At the top of a stacker's moving mast lies a steel head plate. Two ram rods push it up and two chain wheels pull it down. This part stiffens the plate's front and closes its ends.

- Datum: the plate's top, front edge and middle.
- The plate is 25 thick, 660 wide and 186 deep. Its back corners are cut away: from 51 behind its front it is only 510 wide, and sinks between the fixed rails.
- Under it, 258 to each side, stand blocks 60 wide, flush with its front edge. They reach 61 below the datum.
- The chain wheels pull down with 13 kN each, 123 to each side. The rods push up 258 to each side.
- With the mast down, fixed rails rise past the plate's ends from 57 behind its front. They are 620 across outside.
- The ram heads then stand 6 below the blocks.
- A fixed post stands 34 ahead of the plate.
- Hands can reach it. 60 a year.

Between rods and chain wheels the head bends under 13.1 kN x 135 mm = 1.77 kN m. An upright strip along the front edge stiffens it with little steel. The plate alone has 242,000 mm⁴, and with a strip of 10 x 66 it has about 620,000. The strip's lower edge then bears some 133 MPa, which mild steel takes.

Its lower edge is flush with the blocks, since a strip 6 deeper would meet the ram heads. Its upper edge stands 5 above the plate and leaves a corner for the weld. It is also welded to the blocks, and so ties them to the plate.

The ends turn back 123 to form a U, 680 wide outside. Their inner faces are 660 apart, so they pass outside the fixed rails with 20 to spare on each side. The front clears the post by 24.

The bar is laser-cut and bent to an inside radius of 12. Its edges are ground off by 0.4 where a hand meets them.

The part in build123d (millimetres):

```python
"""Head bar. Its lower edge lies on z = 0, and the plate's top on z = 61. The plate's front edge is at y = 379, its middle at x = 0; y runs to the back."""

from build123d import *

EDGE_BREAK = 0.4
HEAD_H = 66
HEAD_BAR_HALF = 340
HEAD_BAR_Y0 = 369
HEAD_BAR_Y1 = 492
HEAD_BAR_T = 10
Y = Vector(0, 1, 0)
Z = Vector(0, 0, 1)


def rounded(points, radii):
    face = Face(Wire.make_polygon([Vector(*p) for p in points]))
    if face.normal_at().Z < 0:
        face = Face(Wire.make_polygon([Vector(*p) for p in reversed(points)]))
    for index, radius in radii.items():
        face = face.fillet_2d(radius, [face.vertices().sort_by_distance(Vector(*points[index]))[0]])
    return face


def folded(points, thickness, radius):
    """The section of a bent sheet: points run along one face, the metal lies to their left, radius is inside the bends."""
    line = [Vector(*p) for p in points]
    ways = [(b - a).normalized() for a, b in zip(line, line[1:])]
    lefts = [Z.cross(w) for w in ways]
    other = [p + (a + b) * (thickness / (1 + a.dot(b))) for p, a, b in zip(line, [lefts[0], *lefts], [*lefts, lefts[-1]])]
    radii = {}
    for k in range(1, len(line) - 1):
        outside = ways[k - 1].cross(ways[k]).Z > 0
        radii[k], radii[2 * len(line) - 1 - k] = (radius + thickness, radius) if outside else (radius, radius + thickness)
    return rounded([(p.X, p.Y) for p in line + other[::-1]], radii)


def cut_edges(blank, way, where=None):
    """The square edges of the blank's outermost faces toward way, without those of its round holes; where picks among them."""
    faces = blank.faces()
    outermost = faces.filter_by(GeomType.PLANE).filter_by(lambda face: face.normal_at().dot(way) > 0.99999).group_by(Axis((0, 0, 0), way))[-1]
    square = lambda edge: any(edge in face.edges() and abs(face.normal_at(edge @ 0.5).dot(way)) < 0.1 for face in faces)
    return [edge for face in outermost for edge in face.edges() if not edge.is_closed and (not where or where(edge)) and square(edge)]


def broken(blank, *ways, where=None):
    """The blank with its cut edges broken on the faces toward these ways."""
    with BuildPart() as piece:
        add(blank)
        chamfer([edge for way in ways for edge in cut_edges(piece.part, way, where)], EDGE_BREAK)
    return piece.part


def head_bar_blank():
    with BuildPart() as bar:
        extrude(folded([(-HEAD_BAR_HALF, HEAD_BAR_Y1), (-HEAD_BAR_HALF, HEAD_BAR_Y0), (HEAD_BAR_HALF, HEAD_BAR_Y0), (HEAD_BAR_HALF, HEAD_BAR_Y1)], HEAD_BAR_T, 12), HEAD_H, Z)
    return bar.part


result = broken(head_bar_blank(), Z, -Z, Y)
```
